- Ground runner of a drone's landing leg. It keeps the aircraft from tipping forward or back.
- Datum: middle of its length.
- Two leg fittings, centred 105 mm either side. Each grips a 16 mm outside diameter over 56 mm, and its underside is 10.5 mm from the axis. Two M3 bolts cross in each, 20 mm either side of its centre.
- Rubber feet push 28 mm over both ends. They are 26 mm across, bear on the ground from 3 to 25 mm behind their open edge, and add 6 mm beyond each end.
- Packed length with feet: 750 mm at most.
- Each fitting brings down 124 N at rest and 684 N in a hard landing on flat ground.
- 400 a year.

The feet reach 13 mm below the axis and the fittings only 10.5 mm. So the ends touch first and bend upward, until the fittings land after 2.5 mm and take the rest. On flat ground that caps the bending, as long as the aircraft lands level.

I use 7075-T6 tube, 16 × 1 mm, sawn to 632 mm. The free end from fitting to foot is 158 mm. Bending it by 2.5 mm takes at most 29 N m, or 175 MPa on 166 mm³, against about 500 MPa yield.

The weak case is a ridge under one foot. If the whole 684 N came at the outer end of the foot's bearing length, 180 mm from the fitting, the tube would see about 740 MPa and stay bent or even break. A landing on flat ground more than about 2° nose up or down can bend it too, as each degree adds 3 mm to the 2.5 mm. I accept that: it is a cheap piece held by four bolts. A bent skid is changed before the next flight.

With its feet on the skid is 644 mm long, which fits the packed length. Four 3.4 mm holes, drilled in a jig, match the fittings' bolts.

The model, in OpenSCAD:

```openscad
// Skid. The tube runs up from z = 0, its one end; the datum, the middle of its length, is at z = 316.

$fn = 96;

eps = 0.01;
clearance_3 = 3.4;  // drill for M3 screws
beam_y = 105;
skid_d = 16;
skid_l = 632;
skid_wall = 1;
tee_skid_bolt_y = 20;
skid_holes = [for (y = [-beam_y, beam_y], dy = [-tee_skid_bolt_y, tee_skid_bolt_y]) skid_l / 2 + y + dy];  // heights z of the holes, which are drilled along x

module skid() {
    difference() {
        cylinder(d = skid_d, h = skid_l);
        translate([0, 0, -eps])
            cylinder(r = skid_d / 2 - skid_wall, h = skid_l + 2 * eps);
        for (z = skid_holes)
            translate([0, 0, z])
                rotate([0, 90, 0])
                    cylinder(d = clearance_3, h = 2 * skid_d, center = true);
    }
}

skid();
```
